Four rotor arms of a small aircraft meet at its middle, swept 35 degrees from the cross axis. This piece lies under their roots and holds them up against the deck.

Positions are in mm from the centre of the rotor pattern, x left and y aft:

- M3 screws rise through it at (±21, ±27.4) and (±12.25, ±38.5), two for each arm.
- Four more, for the electronics, rise at (±15.25, ±15.25).
- Each rotor lifts with 25 N; the arm should be held from 144 mm inboard of the rotor's axis, which gives 3.6 N·m there.
- The loaded craft, 3.6 kg, stands on the heads of these screws, 5.7 across.
- It works outdoors in dry weather, and should be light.
- 10,000 are needed a year.

The arms' roots are flat, so a flat plate bears on all four at once. I stamp it from 1.9 mm 6061-T6 strip and anodise it.

It needs to reach only as far as the arms are held: 88 mm fore and aft, and about 53 mm across at the flares. The outer edges of the flares run nearly square to the arms, so each arm is supported across its width at about 144 mm from its rotor. Between the front and rear flares the plate is waisted, because the arms' roots reach only about 22 mm to each side there.

All twelve holes are 3.2 mm clearance holes. The screws only pass through, and their heads bear on the underside.

Three windows lighten the plate: one in the middle, and one between the arm screws at each end. They keep clear of the screw heads, which carry both the clamping force and the landed weight.

CAD program (FreeCAD, mm):

```python
"""Clamp plate."""

from math import cos, radians, sin, tan
import FreeCAD as App
import Part
from FreeCAD import Vector

MOTOR_X, MOTOR_Y = 141, 117.5
SWEEP = 35  # of each arm from the cross axis
CORNERS = [(1, -1), (-1, -1), (-1, 1), (1, 1)]  # front left, front right, rear right, rear left
PLATE_T = 1.9
M3_HOLE = 3.2
INNER_POST = (12.25, 38.5)
STACK = 30.5  # standard square of controllers
ROOT_SCREW = (-150, -5)  # from the rotor's axis: along the arm toward its tip, and square to it
WAIST = [(18.5, 7, 8), (20.8, 12, 5), (20.8, 19.5, 5), (27.5, 28.5, 5), (17.5, 44, 4)]
CLAMP_VENTS = [[(8, -34.5, 3), (16, -27, 3), (11, -20, 3)], [(9.5, -8, 5), (9.5, 8, 5)], [(11, 20, 3), (16, 27, 3), (8, 34.5, 3)]]  # between the arms' screws


def on_arm(u, v, corner=(1, 1)):
    """The place (x, y) of a point of the arm at that corner."""
    c, s = cos(radians(SWEEP)), sin(radians(SWEEP))
    return corner[0] * (MOTOR_X + u * c - v * s), corner[1] * (MOTOR_Y + u * s + v * c)


def four(x, y):
    return [(i * x, j * y) for i, j in CORNERS]


def across(half):
    """A left half with its mirror image about x = 0."""
    return half + [(-x, y, r) for x, y, r in reversed(half) if x]


def along(half):
    """The mirror image of a run of corners about y = 0, in reverse."""
    return [(x, -y, r) for x, y, r in reversed(half)]


def outline(corners):
    """A face through corners (x, y, radius)."""
    points = [Vector(x, y, 0) for x, y, r in corners]
    arcs = []
    for i, (x, y, r) in enumerate(corners):
        point = points[i]
        back = (points[i - 1] - point).normalize()
        ahead = (points[(i + 1) % len(points)] - point).normalize()
        half_angle = back.getAngle(ahead) / 2
        reach = r / tan(half_angle)
        middle = point + (back + ahead).normalize() * (r / sin(half_angle) - r)
        arcs.append((point + back * reach, middle, point + ahead * reach))
    edges = []
    for i, (start, middle, end) in enumerate(arcs):
        edges.append(Part.LineSegment(arcs[i - 1][2], start).toShape())
        edges.append(Part.Arc(start, middle, end).toShape())
    return Part.Face(Part.Wire(edges))


INNER_POSTS = four(*INNER_POST)
STACK_HOLES = four(STACK / 2, STACK / 2)
ROOT_HOLES = four(*on_arm(*ROOT_SCREW))
CLAMP_PLATE = {"edge": across(along(WAIST) + WAIST), "windows": [across(vent) for vent in CLAMP_VENTS], "holes": {M3_HOLE: INNER_POSTS + STACK_HOLES + ROOT_HOLES}}


def flat_plate(edge, windows, holes):
    plate = outline(edge).extrude(Vector(0, 0, PLATE_T))
    cutters = [outline(window).extrude(Vector(0, 0, PLATE_T)) for window in windows]
    for d, places in holes.items():
        for x, y in places:
            cutters.append(Part.makeCylinder(d / 2, PLATE_T, Vector(x, y, 0)))
    return plate.cut(cutters)


result = flat_plate(**CLAMP_PLATE)
Part.show(result)
```
